Three motor leads, each 3.4 mm thick and 4.4 mm from the next, pass through a round-ended slot 6 mm wide, 14.8 mm long and 5 mm deep in a quadcopter's motor base, and rain that reaches the open motor above must not run down them into the electronics below. The plug for this slot goes in from below, where a speed controller's edge lies 5 mm from the slot's centre line; it sees vibration, warm metal and spray but no load, and must not work its way up toward the turning rotor. With one slot to a motor, 1,600 are used a year.

Rubber seals here by being too big for its slot. The body follows the slot's outline but is 0.3 mm larger all round, 6.6 x 15.4 mm, and fills the full 5 mm of depth. The squeeze closes its three 3.4 mm holes on the leads and holds the plug by friction.

Between neighbouring holes 1 mm of rubber remains, and 1.6 mm at the sides.

A flange 1.5 mm thick stops the plug from creeping upward. It reaches 1 mm past the slot all round, to 4 mm from the centre line, which leaves 1 mm to the speed controller.

EPDM stands weather and warmth. The shape is pressed in a simple two-part mould that parts at the flange; the holes run straight through in the mould's direction.

CAD program (FreeCAD, mm):

```python
"""Lead seal. The origin is on the motor's axis, 13 mm below the motor base's underside; the slot's centre line lies at x = -24, and z points up to the motor."""

import FreeCAD as App
import Part
from FreeCAD import Vector

POD_TOP = 13
BASE_TOP = 18
PHASE_X, PHASE_D, PHASE_Y, SEAL_SQUEEZE = -24, 3.4, (-4.4, 0, 4.4), 0.3  # three 14 AWG leads and their seal


def pins(d, spots, start, end):
    """Round bosses or holes, d across, from start up to end."""
    return [Part.makeCylinder(d / 2, end - start, Vector(x, y, start)) for x, y in spots]


def phase_slot(grow, z):
    r = (PHASE_D + 2.6) / 2 + grow
    y = PHASE_Y[-1]
    left, right = PHASE_X - r, PHASE_X + r
    edges = [
        Part.LineSegment(Vector(right, -y, z), Vector(right, y, z)).toShape(),
        Part.Arc(Vector(right, y, z), Vector(PHASE_X, y + r, z), Vector(left, y, z)).toShape(),
        Part.LineSegment(Vector(left, y, z), Vector(left, -y, z)).toShape(),
        Part.Arc(Vector(left, -y, z), Vector(PHASE_X, -y - r, z), Vector(right, -y, z)).toShape(),
    ]
    return Part.Face(Part.Wire(edges))


part = phase_slot(SEAL_SQUEEZE, POD_TOP).extrude(Vector(0, 0, BASE_TOP - POD_TOP))
part = part.fuse(phase_slot(1, POD_TOP - 1.5).extrude(Vector(0, 0, 1.5))).removeSplitter()
part = part.cut(pins(PHASE_D, [(PHASE_X, y) for y in PHASE_Y], POD_TOP - 1.5, BASE_TOP))

result = part
Part.show(result)
```
